- Holds two sliding guides for a 21 mm conduit on the side of a robot's wrist.
- Datum: the wrist's bending axis; x points back toward the forearm, z = 0 is the outer face of a gear-case lid.
- The lid ends at x −160 and is 108 wide there. Four of the lid's six M6 screws go in from outside at (−148, ±42) and (−116, ±44).
- Guides: M8 studs, 10 mm long, at (−125, 0) and (−212, 0). Each carries the conduit 24 mm above its own seat, and the conduit must run at z 34, in line with guides on the forearm side.
- Past the lid's edge a casting comes up to z −5. An oil plug at (−66, 30) must stay in reach.
- Load: the light pull of a spring reel.
- One per machine, 20 machines a year.

The conduit's height sets the thickness: 34 − 24 = 10 mm. That also gives each 10 mm stud its full length of thread, so the guides need no nuts. Under the rear one there is no room for a nut, as the plate lies flat on the lid.

The piece is one flat of 6061-T6, laser cut, with its holes drilled and tapped in a jig. Over the lid it is 106 mm wide, to take in the four screws. Ahead of the lid it narrows to a tongue, which ends at x −226 and is 28 mm wide there. The tongue overhangs the lid by 66 mm and stays 5 mm clear of the casting. With only the reel's pull on it, it needs no rib.

The rear edge stops at x −106, so the oil plug stays free. The corners are rounded, because the conduit and the fitter's hands pass close by.

CAD program (CadQuery, mm):

```python
"""Guide plate."""

import cadquery as cq

CLEAR = {3: 3.4, 4: 4.5, 5: 5.5, 6: 6.6, 8: 9, 10: 11, 12: 13.5, 16: 17.5, 20: 22, 24: 25}

SIDE_BOLTS = [(-148, 42), (-148, -42), (-116, 44), (-116, -44)]
GUIDE_PLATE_T = 10
SWING_GUIDES = [(-125, 0), (-212, 0)]

half = [(-106, 53), (-158, 53), (-175, 18), (SWING_GUIDES[1][0] - 14, 14)]
plate = (
    cq.Workplane("XY")
    .polyline(half + [(x, -y) for x, y in half[::-1]])
    .close()
    .extrude(GUIDE_PLATE_T)
)
plate = plate.edges("|Z and (<X or >X or <Y or >Y)").fillet(8)
plate = (
    plate.edges("|Z")
    .edges(cq.selectors.BoxSelector((-176, -19, -1), (-174, 19, GUIDE_PLATE_T + 1)))
    .fillet(20)
)

plate = (
    plate.faces(">Z")
    .workplane(origin=(0, 0, 0))
    .pushPoints(SIDE_BOLTS)
    .hole(CLEAR[6])
)
# A thread at its major diameter
plate = (
    plate.faces(">Z")
    .workplane(origin=(0, 0, 0))
    .pushPoints(SWING_GUIDES)
    .hole(8)
)

result = plate
```
